- Purpose: hold a disc magnet, 6 × 2.5 mm, on the end of a servo's output shaft, so that a sensor can read the angle.
- Shaft's tail: 4.97 mm across, 3.6 mm long, pointing down from a shoulder. Take the shoulder as the datum.
- Magnet's lower face: 7 mm below the shoulder. The circuit board's surface lies at 7.5 mm.
- Servo's case: 0.5 mm above the shoulder.
- Nearest posts: 10 mm from the axis.
- The magnet must run true, and its field must reach the sensor undisturbed.
- For service the shaft lifts out upward through a 6 mm bush, so the holder must come off with a hand tool.
- Turns at 20 rpm, carries no load. 5,000 a year.

Steel would draw the field away from the sensor, so the holder is 6061-T6 aluminium. It is turned, with the 5 mm bore and the 6.1 mm pocket cut in one chucking. The magnet then runs true to the shaft, give or take the fit.

The holder is 7 mm long. Pushed up against the shoulder, it puts the magnet's face at the right height, 0.5 mm clear of the board. The pocket is 2.5 mm deep, and the step up to the smaller bore is the magnet's seat, where it is glued.

A wider part than the bush can't leave with the shaft, so an M2.5 set screw fixes it. The screw sits 4.9 mm from the magnet's end, where it lands fully on the tail. An outside diameter of 10 mm gives its thread 2.5 mm of wall and stays well clear of the posts.

CAD program (build123d, mm):

```python
"""Magnet holder, the same way up as on the shaft: z = 0 is the magnet's lower face, and the shaft's shoulder lies at z = 7."""

from build123d import *

LEAD_IN, BREAK = 0.3, 0.2  # chamfers: of the outer edges and the pocket's mouth, and of the bore's mouth
TAIL_D = 5
HOLDER_D, HOLDER_L = 10, 7
MAGNET_T = 2.5
MAGNET_POCKET_D = 6.1
HOLDER_THREAD = 2.5
HOLDER_SCREW_Z = 4.9
UP = (Align.CENTER, Align.CENTER, Align.MIN)
DOWN = (Align.CENTER, Align.CENTER, Align.MAX)


def turned(*outline):
    """A solid of revolution about Z, from the (radius, z) corners of its section."""
    with BuildPart() as body:
        with BuildSketch(Plane.XZ):
            Polygon(*outline, align=None)
        revolve(axis=Axis.Z)
    return body.part


def sleeve(outer_d, bore_d, length, edge=BREAK, mouth=BREAK):
    """A bored blank, standing on z = 0, with its edges and both mouths chamfered."""
    r, b = outer_d / 2, bore_d / 2
    rim = [(r - edge, 0), (r, edge), (r, length - edge), (r - edge, length)] if edge else [(r, 0), (r, length)]
    return turned((b, mouth), (b + mouth, 0), *rim, (b + mouth, length), (b, length - mouth))


def mouth(diameter):
    """A 90 degree countersink down from z = 0."""
    return turned((0, 0), (diameter / 2, 0), (0.5, 0.5 - diameter / 2), (0, 0.5 - diameter / 2))


with BuildPart() as holder:
    add(sleeve(HOLDER_D, TAIL_D, HOLDER_L, LEAD_IN))
    Cylinder(MAGNET_POCKET_D / 2, MAGNET_T, align=UP, mode=Mode.SUBTRACT)
    with Locations(Rotation(180, 0, 0)):
        add(mouth(MAGNET_POCKET_D + 2 * LEAD_IN), mode=Mode.SUBTRACT)
    with Locations(Location((-HOLDER_D / 2, 0, HOLDER_SCREW_Z), (0, -90, 0))):
        Cylinder(HOLDER_THREAD / 2, HOLDER_D / 2, align=DOWN, mode=Mode.SUBTRACT)

result = holder.part
```
